This part hides a motorised slide that raises and lowers an X-ray detector over a patient. Take the slide's back plane as zero depth and the underside of its bracket as zero height. The slide is 46 deep and 86 wide, and its top end, at height 372, has two M5 threads at depth 30, 25 either side of the middle. A motor beside it reaches 84 from the middle, up to height 175. The bracket's foot reaches depth 179 and must stay open below.

Behind the slide, 13 to 25 from its back plane, the C-arm's end plate, 144 wide, travels 165 mm along it, between heights 52 and 357. An 80 wide carriage joins the two, with three cables beside it about 56 from the middle, on the side away from the motor. No finger may get in beside the end plate. The hood travels with the slide and carries only its own weight and wiping. Twelve a year.

A shell that is open below, slotted at the back and hollow in between would need several forming tools and a joint. At twelve a year I print it in PETG, then fill and paint it.

It is 180 mm wide with 3 mm walls, so 87 mm inside clears the motor's 84. Height is 375 mm, which puts the 3 mm top wall on the slide's end, where two M5 screws hold it.

At the back a recess 146 mm wide runs the full height, so the end plate can travel freely. Two rounded cheeks, 17 mm thick, flank it with 1 mm of gap, too little for a finger. Rounder cheeks, which met the top 8 mm in front of the slide's back plane, would fall short when the detector is at its lowest: at the plate's top edge they would reach only 6 mm behind the slide, so the plate's top 11 mm would be bare and a finger could get in at its corner. So the cheeks stay full up to the top. Wherever the plate travels they reach at least 30 mm behind the slide, 5 mm past the plate.

The slot through the back wall is off centre: 44 mm to the motor's side, 4 clear of the carriage, and 68 mm to the other, which lets the cables through. The floor is open from the slide to just past the bracket's foot. A shallow groove on each flank is only styling.

The model, in CadQuery:

```python
"""Hood. Covers the detector's slide; its two round cheeks flank the end of the C.
Here x is the depth plus 50 and y the height plus 655; z runs across from the middle, with the motor on its minus side."""

import cadquery as cq

CLEAR = {3: 3.4, 4: 4.5, 5: 5.5, 6: 6.6, 8: 9, 10: 11, 12: 13.5}
WALL = 3
HOOD_HALF, HOOD_FOOT, HOOD_TOP, RECESS_HALF = 90, 655, 1030, 73
SLIDE_U = 50
SLIDE_HALF = 43
HOOD_BOLTS = [(80, -25), (80, 25)]


def block(x0, x1, y0, y1, z0, z1):
    return cq.Workplane("XY", origin=(x0, y0, z0)).box(x1 - x0, y1 - y0, z1 - z0, centered=False)


def hood_outline(z):
    return (
        cq.Workplane("XY", origin=(0, 0, z))
        .moveTo(248, 712)
        .lineTo(244, HOOD_FOOT)
        .lineTo(45, HOOD_FOOT)
        .threePointArc((-12, 850), (28, HOOD_TOP))  # full enough to cover the end plate when the detector is lowest
        .lineTo(128, HOOD_TOP)
        .threePointArc((160, 845), (248, 712))
        .close()
    )


inner = HOOD_HALF - WALL

hood = (
    hood_outline(-HOOD_HALF)
    .extrude(2 * HOOD_HALF)
    .edges("|Z").edges(">Y").fillet(8)
    .faces("|Z").edges("not <Y").chamfer(1.5)
)

cavity = (
    hood_outline(-inner)
    .offset2D(-WALL)
    .extrude(2 * inner)
    .edges("|Z").edges(">Y").fillet(8 - WALL)
    .union(block(SLIDE_U, 240, HOOD_FOOT - 1, 700, -inner, inner))
    .intersect(block(SLIDE_U + WALL, 300, 600, 1100, -inner, inner))
)

# styling line
grooves = (
    cq.Workplane("XY")
    .pushPoints([(185, 712, z) for z in (-HOOD_HALF, HOOD_HALF)])
    .box(110, 3, 2, combine=False)
)

bolt_holes = (
    cq.Workplane("XZ", origin=(0, HOOD_TOP, 0))
    .pushPoints(HOOD_BOLTS)
    .circle(CLEAR[5] / 2)
    .extrude(10)
)

result = (
    hood.cut(cavity)
    .cut(block(-30, SLIDE_U, HOOD_FOOT, HOOD_TOP, -RECESS_HALF, RECESS_HALF))
    .cut(block(SLIDE_U - 1, SLIDE_U + 20, HOOD_FOOT, HOOD_TOP - WALL, -SLIDE_HALF - 1, RECESS_HALF - 5))
    .cut(cq.Workplane(obj=cq.Compound.makeCompound(grooves.vals())))
    .cut(bolt_holes)
)
```
